One of a pair, this bracket holds the hand of a toy arm ahead of the gearbox that moves it. With the datum where the gearbox's axis meets its side face, the gearbox offers two posts for 2.3 mm tapping screws at x 21.5, y ±15 and a round end of 27.5 mm radius centred at x 3; a recess of 16 mm radius about the axis must stay open. The hand turns on a 9 mm trunnion at x 47, with its body ending 0.3 mm inside the face plane and a flange turning 3.8 mm outside it, and a 3.2 mm peg on the hand, 7.5 mm behind the trunnion and reaching 1.3 mm past the face plane, has to be stopped at ±60 degrees. The motor drives the hand against both brackets' stops with 0.8 N m, and a push on the arm puts up to 11 N on the wrist; indoors, 100,000 a year.

Only 3.8 mm is free outside the gearbox's face, so the bracket is a flat ABS plate, 2.2 mm thick, with a boss that brings it to 3.6 mm round the trunnion. The bore is 9.2 mm.

The peg runs in a curved groove 1.5 mm deep, whose ends are the stops. Each peg takes 800 / 7.5 / 2 = 53 N, which presses on 3.2 x 1.3 mm with 13 MPa. The boss lies behind the groove, so at least 1.6 mm of plastic is left there.

The plate spreads to 38.6 mm at the gearbox to take both screws, and is cut back to a radius of 19.5 mm to leave the recess open. A wall 1.6 mm thick and 3 mm deep on the inner face hugs the gearbox's round end, so a push on the wrist does not rest on the screws alone. Everything faces one way or the other, and the mould opens without slides.

The part in CadQuery (millimetres):

```python
"""Wrist bracket."""

from math import atan2, cos, radians, sin, tan
import cadquery as cq

FOREARM = 112
CRANK_X = 65  # elbow axis to the wrist gearbox's axis
RIB_DRAFT = 0.6
PLAY = 0.2  # at link pivots
LEAD_IN = 0.3
TAP_CLEAR = 2.6
BOX_R = 27.5
BOX_STRETCH = 3
BRACKET_HOLE = (21.5, 15)


def polar(r, angle, centre=(0, 0)):
    return centre[0] + r * cos(radians(angle)), centre[1] + r * sin(radians(angle))


BRACKET_T, BRACKET_BOSS, BRACKET_END_D = 2.2, 3.6, 22
ROD_L = FOREARM - CRANK_X
TRUNNION_D = 9
WRIST_SWING, WRIST_PEG_D, WRIST_PEG_R, WRIST_GROOVE = 60, 3.2, 7.5, 1.5  # the wrist's end stops


def both(point):
    """A point and its mirror image across the x axis."""
    return [(point[0], point[1]), (point[0], -point[1])]


def make_wrist_bracket():
    """About the wrist gearbox's axis; a low wall on its inner face follows the gearbox's round end."""
    wrist = (ROD_L, 0)

    # the plate's corners are rounded by 3 at the back and by 8 where the sides turn inward
    turn = atan2(19.3 - 10.4, ROD_L + 3 - 25)
    setback = 8 * tan(turn / 2)
    x0, x1 = 25 - setback, 25 + setback * cos(turn)
    y1 = 19.3 - setback * sin(turn)
    plate = (
        cq.Workplane("XY")
        .moveTo(17, -16.3)
        .lineTo(17, 16.3)
        .tangentArcPoint((20, 19.3), relative=False)
        .lineTo(x0, 19.3)
        .tangentArcPoint((x1, y1), relative=False)
        .lineTo(ROD_L + 3, 10.4)
        .lineTo(ROD_L + 3, -10.4)
        .lineTo(x1, -y1)
        .tangentArcPoint((x0, -19.3), relative=False)
        .lineTo(20, -19.3)
        .tangentArcPoint((17, -16.3), relative=False)
        .close()
        .extrude(BRACKET_T)
    )
    plate = plate.union(cq.Workplane("XY").moveTo(*wrist).circle(BRACKET_END_D / 2).extrude(BRACKET_T))
    plate = plate.cut(cq.Workplane("XY").circle(19.5).extrude(BRACKET_T))

    wall = (
        cq.Workplane("XY", origin=(BOX_STRETCH, 0, 0))
        .circle(BOX_R + 1.6)
        .circle(BOX_R)
        .extrude(-3)
        .intersect(cq.Workplane("XY").moveTo(20, 0).rect(40, 28).extrude(-3))
    )
    boss = (
        cq.Workplane("XY", origin=(ROD_L, 0, BRACKET_T))
        .circle(BRACKET_END_D / 2 - 1)
        .extrude(BRACKET_BOSS - BRACKET_T, taper=15)
    )
    ring = cq.Workplane("XY", origin=(ROD_L, 0, BRACKET_BOSS)).circle(8).circle(6.5).extrude(-0.5)

    # the groove whose ends stop the hand's peg
    half = WRIST_PEG_D / 2 + PLAY
    inner, outer = WRIST_PEG_R - half, WRIST_PEG_R + half
    start, end = 180 - WRIST_SWING, 180 + WRIST_SWING
    groove = (
        cq.Workplane("XY")
        .moveTo(*polar(outer, start, wrist))
        .threePointArc(polar(outer, 180, wrist), polar(outer, end, wrist))
        .threePointArc(polar(half, end + 90, polar(WRIST_PEG_R, end, wrist)), polar(inner, end, wrist))
        .threePointArc(polar(inner, 180, wrist), polar(inner, start, wrist))
        .threePointArc(polar(half, start - 90, polar(WRIST_PEG_R, start, wrist)), polar(outer, start, wrist))
        .close()
        .extrude(WRIST_GROOVE)
    )

    # the trunnion's cored hole, with a lead-in at the inner face
    r = (TRUNNION_D + PLAY) / 2
    off = BRACKET_BOSS / 2 * tan(radians(RIB_DRAFT))
    bore = (
        cq.Workplane("XZ", origin=(ROD_L, 0, 0))
        .polyline([
            (0, 0),
            (r + off + LEAD_IN, 0),
            (r + off, LEAD_IN),
            (r - off, BRACKET_BOSS),
            (0, BRACKET_BOSS),
        ])
        .close()
        .revolve(360, (0, 0), (0, 1))
    )
    screws = cq.Workplane("XY").pushPoints(both(BRACKET_HOLE)).circle(TAP_CLEAR / 2).extrude(BRACKET_T)

    return plate.union(wall).union(boss).cut(ring).cut(groove).cut(bore).cut(screws)


result = make_wrist_bracket()
```
